The motor of a concrete mixer rests partly on a light beam that sticks out 610 mm behind the stand. Design the prop under that beam, 300 a year. With the datum where the plane of the leg's vertical rear face meets the beam's top, the beam is a downward-open channel with a 5 mm web and 90 mm between its flanges. The motor's centre is 400 mm out, and its share of weight and shaking comes to about 1 kN. The leg offers a face 68 mm wide, from 108 mm below the datum down to the foot, 642 mm below it. Of its width, 53 mm lies in line with the space between the beam's flanges.

The prop should meet the beam under the motor, so I run it from the leg's rear face up to the underside of the web, ending 440 mm out. At 40 degrees its length is 440 / cos 40° = 574 mm.

The top is sawn level to lie under the web. There the cut is 45 / sin 40° = 70 mm long and covers 370 to 440 mm out, with the motor's centre at 400 inside it. The foot is sawn upright to sit on the leg. These two cuts are square to each other.

S235 angle, 45 × 45 × 5 mm, fits between the beam's flanges. The thrust is about 1 / sin 40° = 1.6 kN, or 4 MPa, and at this length buckling lies well beyond yield. It is sawn from stock and welded at both ends, without holes.

The model, in CadQuery:

```python
"""Bearer strut, drawn lying along x with its foot at -x.

The origin is at mid-length on its underside, 220 mm out from the brief's datum and 190 mm below it.
In place, x slopes up at 40 degrees away from the leg, y points up toward the leg and z runs across the beam.
"""

from math import cos, radians, tan
import cadquery as cq

ANGLE = {"w": 45, "h": 45, "wall": 5}
STAND_W = 1280
BEARER_STRUT_Y = 1080
STRUT_ANGLE = 40
BEARER_STRUT_L = (BEARER_STRUT_Y - STAND_W / 2) / cos(radians(STRUT_ANGLE))

length, start, end = BEARER_STRUT_L, STRUT_ANGLE, STRUT_ANGLE - 90
w, h, wall = ANGLE["w"], ANGLE["h"], ANGLE["wall"]

bar = (
    cq.Workplane("XY")
    .polyline([
        (-length / 2, 0),
        (length / 2, 0),
        (length / 2 + w * tan(radians(end)), w),
        (-length / 2 + w * tan(radians(start)), w),
    ])
    .close()
    .extrude(h)
)
inside = (
    cq.Workplane("XY", origin=(0, wall, wall))
    .box(length, w, h, centered=(True, False, False))
)

result = bar.cut(inside)
```
